Bottom plate of a 15 kg desktop food printer, 400 a year. Positions are x/y in mm from the machine's middle and column fronts; z is from the table. Underside at z 6.
- Feet, M3: ±175/30, ±172/134, ±100/−62, ±100/275.
- Frame, M4: ±175/45, ±175/85, ±128/135.
- Rod supports at ±45/−60 and ±45/186: two M4, 17 apart in x; left ones take 3 mm pins.
- Motor bracket, M4: −4/250, −4/278.
- Idler, M3: ±7/−63, adjustable by 4 in y from below.
- Wall tabs 10 × 1.2, lowered in blind with the housing: ±116.6/37, ±116.6/88.
- Fan at −143/45, holes 32 square.
- Cable-clip studs, M4: ±86/152.
- Rear panel at y 290, centres at z 31: M12 socket, 11 across flats, x 45; rocker 19.2 × 13, x 80; USB 16 × 9, x −88, screws 29 apart.
- Room: 227.6 wide in the base (y −71, where its cover's front lip ends, to 290; roof at z 54.8), 377.6 in the columns (y 19 to 148).

The floor joins two shapes: a long base for the bed's drive and a wide stance under the columns. One cross-shaped blank of 1.9 mm steel covers both, so rods, motor and frame take their places from one sheet. Holes for pins, pressed nuts and studs are drilled; the laser cuts the rest.

The base part is 227.2 mm wide, 0.2 mm clear of each side. The wings reach ±186 mm. The rear edge folds up into the panel for socket, rocker and USB, which saves a separate plate and stiffens that end.

The idler's holes are slots with 4 mm of travel, so the belt can be tensioned from below. The wall tabs get slots of 3.2 × 13 mm, loose enough to find as the housing comes down. Five slots, 3 mm wide, form the fan's grille. The feet's holes are 4.2 mm for pressed nuts, since nobody can hold a loose nut inside the closed base. Cut edges are broken by 0.2 mm.

The model, in FreeCAD:

```python
"""Floor."""

import math

import FreeCAD as App
import Part
from FreeCAD import Vector

SKIN = 1.21
PLATE = 1.9
M3_CLEAR = 3.4
M4_CLEAR = 4.5
CLINCH_M3 = 4.2
STUD_HOLE = 4
CORNER = 3
EDGE_BREAK = 0.2  # on the cut edges of the panels, brushed by hand before folding
OPENING = 232
UNDERSIDE = 6
FRAME_Y = 146
FRAME_BACK = FRAME_Y + PLATE
CURL = 19  # the lip that the covers turn in under the columns and the base's nose, long enough to lie on the brake's die
PORTAL_PLAY = 3  # from front to back, as the portal goes down over the frame
WALL_X = (OPENING + SKIN) / 2
WALL_TABS = (37, 88)
TAB_SLOT = (3.2, 13)
BASE_W, BASE_TOP, NOSE_Y = 230, 56, -90
BASE_END = 290
FLOOR_HALF = BASE_W / 2 - SKIN - 0.2
WING_Y, TOE_Y = CURL + PORTAL_PLAY, NOSE_Y + CURL + 0.5  # the floor's front edges, in the columns and in the nose
FEET = ((175, 30), (172, 134), (100, -62), (100, 275))
FAN_AT, GRILLE_W, GRILLE_PITCH = (-143, 45), 3, 5.5
JACK_X, ROCKER_X, USB_X, PORT_Z = 45, 80, -88, 31
USB_CUT, USB_SCREWS, PANEL_PLAY = (16, 9), 29, 0.2  # USB-A; the play of socket and switch in their openings
TRUNK_X, TRUNK_Y = 100, 152  # the cable bundles along the base
FRAME_HALF = 186
FRAME_SCREWS = ((175, 45), (175, 85), (128, 135))
SUPPORT_SCREWS = 17
Y_BELT_TEETH = 350
TENSION = 4
AXIS_Y = 63  # the nozzle, and the middle of the bed's travel
Y_ROD_X = 45
CROSS_Y = -60
Y_IDLER_Y = -70
Y_MOTOR_Y = Y_IDLER_Y + Y_BELT_TEETH - 16
Y_MOUNT_SCREWS = (-4, 28)
IDLER_MOUNT_SCREWS = ((-7, -63), (7, -63))
JACK_NECK = 12  # major diameter of the neck's thread
JACK_FLATS = 11  # across the neck's two flats
ROCKER_CUT_L = 19.2  # cut-out length
ROCKER_CUT_W = 13  # cut-out width
FAN_P = 32  # pitch of the four screw holes
FAN_BORE = 37.4  # air duct's inner diameter
TRUNK_CLIP_D = 12
CLIP_LEG = 8  # from the bundle to the screw
TRUNK_CLIP_HX = TRUNK_CLIP_D / 2 + CLIP_LEG
PIN_D = 3  # nominal diameter: that of the drilled hole
SIDES = (-1, 1)


def grid(dx, dy, x=0, y=0):
    return [(x + i * dx / 2, y + j * dy / 2) for i in SIDES for j in SIDES]


def line(a, b):
    return Part.LineSegment(a, b).toShape()


def arc(a, b, c):
    return Part.Arc(a, b, c).toShape()


def rounded(box, radius):
    """A plate with its corners rounded."""
    return box.makeFillet(radius, [e for e in box.Edges if math.isclose(e.Length, PLATE, abs_tol=0.001)])


def hole(x, y, diameter):
    """A round hole in the floor."""
    return Part.makeCylinder(diameter / 2, PLATE, Vector(x, y, UNDERSIDE))


def slot(x, y, centres, width):
    """A slot in the floor, from front to back."""
    r, h, z = width / 2, centres / 2, UNDERSIDE
    a, b = Vector(x + r, y - h, z), Vector(x + r, y + h, z)
    c, d = Vector(x - r, y + h, z), Vector(x - r, y - h, z)
    wire = Part.Wire([line(a, b), arc(b, Vector(x, y + h + r, z), c), line(c, d), arc(d, Vector(x, y - h - r, z), a)])
    return Part.Face(wire).extrude(Vector(0, 0, PLATE))


def port(x, width, height):
    """A rectangular opening in the back."""
    return Part.makeBox(width, PLATE, height, Vector(x - width / 2, BASE_END - PLATE, PORT_Z - height / 2))


def cut_edges(sheet, thick):
    """The square edges along a sheet's outline and openings; round holes stay sharp for their pressed nuts and screws."""

    def bend_line(edge):
        c = edge.CenterOfMass
        return abs(c.x) < 1 and c.y > BASE_END - 2 * thick - 0.01 and c.z < UNDERSIDE + 2 * thick + 0.01

    return [e for e in sheet.Edges if len(e.Vertexes) == 2 and not math.isclose(e.Length, thick, abs_tol=0.001) and not bend_line(e)]


Y_SUPPORTS = [(s * Y_ROD_X, y) for y in (CROSS_Y, 2 * AXIS_Y - CROSS_Y) for s in SIDES]
Y_MOUNT_HOLES = [(Y_MOUNT_SCREWS[0], Y_MOTOR_Y + s * Y_MOUNT_SCREWS[1] / 2) for s in SIDES]
Y_DOWELS = Y_SUPPORTS[::2]

# the folded sheet: floor and back
top = BASE_TOP - SKIN - 0.2
bend_y, bend_z = BASE_END - 2 * PLATE, UNDERSIDE + 2 * PLATE
diagonal = math.sqrt(0.5)


def at(y, z):
    return Vector(-FLOOR_HALF, y, z)


def on_bend(radius):
    return at(bend_y + radius * diagonal, bend_z - radius * diagonal)


section = Part.Wire([
    line(at(TOE_Y, UNDERSIDE), at(bend_y, UNDERSIDE)),
    arc(at(bend_y, UNDERSIDE), on_bend(2 * PLATE), at(BASE_END, bend_z)),
    line(at(BASE_END, bend_z), at(BASE_END, top)),
    line(at(BASE_END, top), at(BASE_END - PLATE, top)),
    line(at(BASE_END - PLATE, top), at(BASE_END - PLATE, bend_z)),
    arc(at(BASE_END - PLATE, bend_z), on_bend(PLATE), at(bend_y, UNDERSIDE + PLATE)),
    line(at(bend_y, UNDERSIDE + PLATE), at(TOE_Y, UNDERSIDE + PLATE)),
    line(at(TOE_Y, UNDERSIDE + PLATE), at(TOE_Y, UNDERSIDE)),
])
floor = Part.Face(section).extrude(Vector(2 * FLOOR_HALF, 0, 0))
wings = Part.makeBox(2 * FRAME_HALF, FRAME_BACK - 0.2 - WING_Y, PLATE, Vector(-FRAME_HALF, WING_Y, UNDERSIDE))
floor = floor.fuse(rounded(wings, CORNER)).removeSplitter()

cuts = [hole(x + k * SUPPORT_SCREWS / 2, y, M4_CLEAR) for x, y in Y_SUPPORTS for k in SIDES]
cuts += [hole(s * x, y, M4_CLEAR) for x, y in FRAME_SCREWS for s in SIDES]
cuts += [hole(x, y, M4_CLEAR) for x, y in Y_MOUNT_HOLES]
cuts += [hole(x, y, PIN_D) for x, y in Y_DOWELS]
cuts += [slot(x, y, TENSION, M3_CLEAR) for x, y in IDLER_MOUNT_SCREWS]  # the Y belt is tensioned from below
cuts += [hole(x, y, M3_CLEAR) for x, y in grid(FAN_P, FAN_P, *FAN_AT)]
cuts += [hole(s * x, y, CLINCH_M3) for x, y in FEET for s in SIDES]
cuts += [hole(s * (TRUNK_X - TRUNK_CLIP_HX), TRUNK_Y, STUD_HOLE) for s in SIDES]
for y in WALL_TABS:
    for s in SIDES:
        cuts.append(Part.makeBox(*TAB_SLOT, PLATE, Vector(s * WALL_X - TAB_SLOT[0] / 2, y - TAB_SLOT[1] / 2, UNDERSIDE)))
for k in range(-2, 3):  # the fan's grille
    cuts.append(slot(FAN_AT[0] + k * GRILLE_PITCH, FAN_AT[1], FAN_BORE - 3 * k * k - GRILLE_W, GRILLE_W))

# the jack's opening, round with two flats
r, f = (JACK_NECK + PANEL_PLAY) / 2, (JACK_FLATS + PANEL_PLAY) / 2
w = math.sqrt(r * r - f * f)
a, b = Vector(JACK_X + w, BASE_END, PORT_Z - f), Vector(JACK_X + w, BASE_END, PORT_Z + f)
c, d = Vector(JACK_X - w, BASE_END, PORT_Z + f), Vector(JACK_X - w, BASE_END, PORT_Z - f)
jack = Part.Wire([
    arc(a, Vector(JACK_X + r, BASE_END, PORT_Z), b),
    line(b, c),
    arc(c, Vector(JACK_X - r, BASE_END, PORT_Z), d),
    line(d, a),
])
cuts.append(Part.Face(jack).extrude(Vector(0, -PLATE, 0)))
cuts.append(port(ROCKER_X, ROCKER_CUT_L + PANEL_PLAY, ROCKER_CUT_W))
cuts.append(rounded(port(USB_X, *USB_CUT), 1))
for s in SIDES:
    cuts.append(Part.makeCylinder(M3_CLEAR / 2, PLATE, Vector(USB_X + s * USB_SCREWS / 2, BASE_END, PORT_Z), Vector(0, -1, 0)))

floor = floor.cut(cuts)
floor = floor.makeChamfer(EDGE_BREAK, cut_edges(floor, PLATE))

result = floor
Part.show(result)
```
